- The handle on a winch crank. It must turn freely in the hand while the crank goes round.
- Runs on a fixed steel spindle that stands out from the crank arm, whose face is the datum. The spindle is 10 mm across up to 88.6 mm, tapers up to 11.4 mm at 90.6 mm, and stays so up to its head.
- The head's underside is 100.6 mm from the arm. It is 15 mm across and 4.5 mm high, and must not stand proud where a palm rests.
- Push of the hand: up to 250 N. Room for a gloved hand.
- Sun, rain and salt water, with no greasing.
- 50,000 a year.

Polypropylene stands salt water and turns on bare steel at hand speed, and at this volume it is moulded. Sun makes the plain grade brittle, so it must be a black one, stabilised against ultraviolet light. A solid handle would sink and cool slowly, so it is cored from the outer end. Six ribs inside reach in to the spindle.

The ribs need draft: they are 1.4 mm thick at the open end and about 3.2 mm at the foot, and the space between them widens outward. The grip therefore runs in two places, on a 10.2 mm hole in its 4 mm thick foot and on the rib ends around the spindle's thicker part.

The ribs stop 100 mm from the foot, which leaves 0.6 mm of end play under the head. The outer wall goes on to 110 mm, so the head sits in a recess about 5 mm below the rim. Outside, the grip swells to nearly 29 mm in the middle, with a collar at each end to keep the hand on.

CAD program (FreeCAD, mm):

```python
"""Grip. Cored from its outer end; it runs on its foot and on the ends of its ribs."""

import FreeCAD as App
import Part
from FreeCAD import Vector
from math import radians, sin, tan

GRIP_L, GRIP_BORE, GRIP_RECESS, GRIP_FOOT, GRIP_RIBS, GRIP_RIB_T, DRAFT = 110, 20.5, 10, 4, 6, 1.4, 0.55
GRIP_PROFILE = [(11.5, 0.15, 1), (11.5, 6, 1), (13.5, 8, 1), (13.5, 15, 2), (12, 18, 3), (14.4, 52, 40),
                (12.2, 90, 12), (14, 96, 3), (14, GRIP_L, 2)]
SPINDLE_D = 10


def rounded(corners):
    """A face through (x, z, corner radius)."""
    points = [Vector(x, 0, z) for x, z, r in corners]
    bends = []
    for i, (x, z, r) in enumerate(corners):
        p = points[i]
        if not r:
            bends.append([p])
            continue
        back = (points[i - 1] - p).normalize()
        ahead = (points[(i + 1) % len(points)] - p).normalize()
        half = back.getAngle(ahead) / 2
        middle = p + (back + ahead).normalize() * (r / sin(half) - r)
        bends.append([p + back * (r / tan(half)), middle, p + ahead * (r / tan(half))])

    edges = []
    for i, bend in enumerate(bends):
        edges.append(Part.LineSegment(bends[i - 1][-1], bend[0]).toShape())
        if len(bend) == 3:
            edges.append(Part.Arc(*bend).toShape())
    return Part.Face(Part.Wire(edges))


slope, bearing, ribs_end = tan(radians(DRAFT)), SPINDLE_D / 2 + 0.15, GRIP_L - GRIP_RECESS
bore = lambda z: GRIP_BORE / 2 - (GRIP_L - z) * slope


def core(z):
    """The cored section at height z, with slots for the ribs."""
    disc = Part.Face(Part.Wire(Part.makeCircle(bore(z), Vector(0, 0, z))))
    width = GRIP_RIB_T + 2 * (ribs_end - z) * slope
    slot = Part.makePlane(GRIP_BORE, width, Vector(bearing + (z - GRIP_FOOT) * slope, -width / 2, z))
    slots = [slot.rotated(Vector(0, 0, 0), Vector(0, 0, 1), i * 360 / GRIP_RIBS) for i in range(GRIP_RIBS)]
    return disc.cut(slots).Faces[0].OuterWire


profile = rounded([(bearing - 0.05, 0, 0), *GRIP_PROFILE, (bore(GRIP_L), GRIP_L, 0.5),
                   (bore(ribs_end) + 0.1, ribs_end, 0), (bearing - 0.05, ribs_end, 0)])
grip = profile.revolve(Vector(0, 0, 0), Vector(0, 0, 1), 360)

# ribs
ribs = Part.makeLoft([core(GRIP_FOOT), core(ribs_end)], True, True)

result = grip.cut(ribs)
Part.show(result)
```
